Needed: 80 tie members a year for the landing frame of a parcel drone, two in each. The tie joins a left and a right leg near the ground and stops the feet from spreading.

Measured from the aircraft's centreline:

- The legs' inner faces are at ±271 mm. A plug with a 2 mm flange closes each end and takes the leg's bolt. It enters a round bore of 18 mm.
- Corner pieces slide on over the ends and sit from ±167 to ±211 mm. They are bored 20.4 mm, with a 3.3 mm hole on top at ±204 mm.
- Soft feet, 56 mm long, surround the last part of each end and stand on the ground.

In a hard landing each foot pushes up with 175 N, about 30 mm inboard of the leg, and the legs pull outward with some 90 N. The member meets wet grass and grit. Mass counts.

The interfaces ask for a round member of 20 mm outside and 18 mm bore, which is a stock tube with a 1 mm wall. I saw it from 6061-T6 and anodise it against wet ground.

Its length is 538 mm: 542 between the legs, less two plug flanges of 2 mm.

Each foot's 175 N acts 30 mm from the leg, so the tube bends with 5.3 N m between the feet. The section modulus is 270 mm³, and about 230 at the rivet holes, where that makes 23 MPa. The pull of 90 N on 60 mm² adds 1.5 MPa. A thicker wall would only add to the 87 g.

The rivet holes are 3.3 mm, at ±204 mm, and go through the top wall only. That is all a blind rivet needs, and the lower wall stays whole. The tube is the same from either end.

The model, in FreeCAD:

```python
"""Cross tube."""

import FreeCAD as App
import Part
from FreeCAD import Vector

SIDES = (1, -1)
LEG_T = 4
LEG_X = 273
SKID_D, SKID_WALL, RAIL_X = 20, 1, 184
PLUG_FLANGE = 2
CROSS_HALF = LEG_X - LEG_T / 2 - PLUG_FLANGE
CORNER_RIVETS = (20, 32, 42)
RIVET_HOLE = 3.3


def rod(d, start, end):
    way = end - start
    return Part.makeCylinder(d / 2, way.Length, start, way)


def upright(d, x, y, z0, z1):
    return rod(d, Vector(x, y, z0), Vector(x, y, z1))


CROSS_HOLES = [(s * (RAIL_X + CORNER_RIVETS[0]), RIVET_HOLE, False) for s in SIDES]
d = SKID_D
wall = SKID_WALL
start = Vector(-CROSS_HALF, 0, 0)
end = Vector(CROSS_HALF, 0, 0)
holes = CROSS_HOLES

piece = rod(d, start, end).cut(rod(d - 2 * wall, start, end))
for x, size, both in holes:
    piece = piece.cut(upright(size, x, 0, -d * both, d))

result = piece
Part.show(result)
```
